Under the low-voltage room of a transportable substation, the floor's insulation needs a closed underside. The bay is 2355 mm wide between two long sills and 2835 mm long from the partition line to the end sill; joists 60 mm wide cross it from sill to sill, on the partition line and 600, 1355 and 2110 mm from it, and their undersides lie 16 mm above the foundation slab. The piece carries 120 mm of mineral wool at 110 kg/m³. Eight outgoing cables pass down at each of two places, centred 335 and 1935 mm from the inner sill and 420 mm from the partition line. Each group, single cores of two three-phase circuits, stays within 169 mm of its centre along the width and 79 mm along the length. The underside is damp, and 40 are needed a year.

The sheet has to hold up wool and keep damp out in a space only 16 mm high, so it is flat, of 1.5 mm S235 without folds, laser cut and painted with the frame. It cannot be cut from one sheet: it measures 2355 x 2835 mm, and 1.5 mm sheet is stocked 1500 mm wide and rolled to about 2000 at most. It is therefore cut as two pieces, 1354 and 1479 mm along the bay, which meet under the joist 1355 mm from the partition line. A seam weld fills the 2 mm between them and joins both to the joist's flange; the program draws the sheet with this weld, as one solid.

Wool and sheet weigh 25 kg/m², or 245 Pa. Held along the two sills alone, the sheet hangs like a shallow cloth. At 10 mm sag the pull is 0.000245 x 2355² / (8 x 10) = 17 N per mm of length, which is 11 MPa. About 4 mm remains above the slab, but only if the sheet is welded in taut: 0.15 mm of slack across its width lets it down onto the slab. The sills alone are therefore not enough, and the sheet is also welded to the other three joists and to the end sill, where its edge would otherwise hang free. The welds along the two long sills, at the end sill and on the partition line are full seams, which keep the damp out at the sheet's edges; stitches are enough on the flanges of the two joists between. Over the 695 mm between two of them, or between the last and the end sill, it then bends by at most 0.000245 x 695⁴ / (185 x 210000 x 0.281) = 5 mm, and 9 mm remains.

Each cable group gets one opening of 380 x 200 mm, which leaves 21 mm beside the outermost cables. One opening for all eight also means that no steel closes round a single core, where its alternating field would heat the sheet. The corners have a 10 mm radius. Without a collar, the wool's cut edges stand bare to the damp round both openings. Each opening therefore has a collar of the same sheet, which rises 120 mm, through the full depth of the wool, and is seam-welded round its foot. A bead of sealant closes its top against the floor. The collar encloses all eight cables and leaves 19.5 mm beside them.

CAD program (CadQuery, mm):

```python
"""LV belly sheet.

The origin is the middle of the underside; x runs from the inner sill to the outer one, y from the partition line to the end sill.
Drawn as welded: its two pieces, 1354 and 1479 along y, meet under the third joist, where the weld fills the 2 between them.
"""

import cadquery as cq

WIDTH = 2640
LENGTH = 7300
JOINT = 10  # gap between the modules
RAIL, BEAM = 140, 180  # the two sides of the frame's sections
X_IN, X_OUT, Y_END = JOINT / 2 + RAIL, WIDTH - RAIL, LENGTH / 2 - BEAM
FLOOR_W, X_MID = X_OUT - X_IN, (X_IN + X_OUT) / 2
GATE_Y = -375
GAUGE = 820  # transformer rails
TRACK_Y = [GATE_Y - GAUGE / 2, GATE_Y + GAUGE / 2]
REAR_JOISTS = [TRACK_Y[1] + y for y in (600, 1200, 1955, 2710)]
LV_WALL = REAR_JOISTS[0]  # middle of the partition
BELLY_T = 1.5
COLLAR_H = 120  # of the collars above the sheet: the depth of the wool
PARTITION_T = 80
ENTRY_L = 380
ENTRY_W = 200
LV_FACE = LV_WALL + PARTITION_T / 2  # of the partition, toward the switch room
TX_X = 1280
LV_W = 800
LV_BACK = LV_FACE + 10
LV_ENTRY_Y = -370
LV_ENTRIES = [(TX_X + s * LV_W, LV_BACK - LV_ENTRY_Y) for s in (-1, 1)]

y0 = LV_WALL
y1 = Y_END
t = BELLY_T


def entry_blocks(inset=0):
    """A block in each cable opening, as high as its collar; inset: from the opening's edge."""
    return (
        cq.Workplane("XY")
        .pushPoints([(x - X_MID, y - (y0 + y1) / 2) for x, y in LV_ENTRIES])
        .rect(ENTRY_L - 2 * inset, ENTRY_W - 2 * inset)
        .extrude(t + COLLAR_H)
        .edges("|Z")
        .fillet(10 - inset)
    )


sheet = cq.Workplane("XY").rect(FLOOR_W, y1 - y0).extrude(t)
result = sheet.union(entry_blocks()).cut(entry_blocks(t))
```
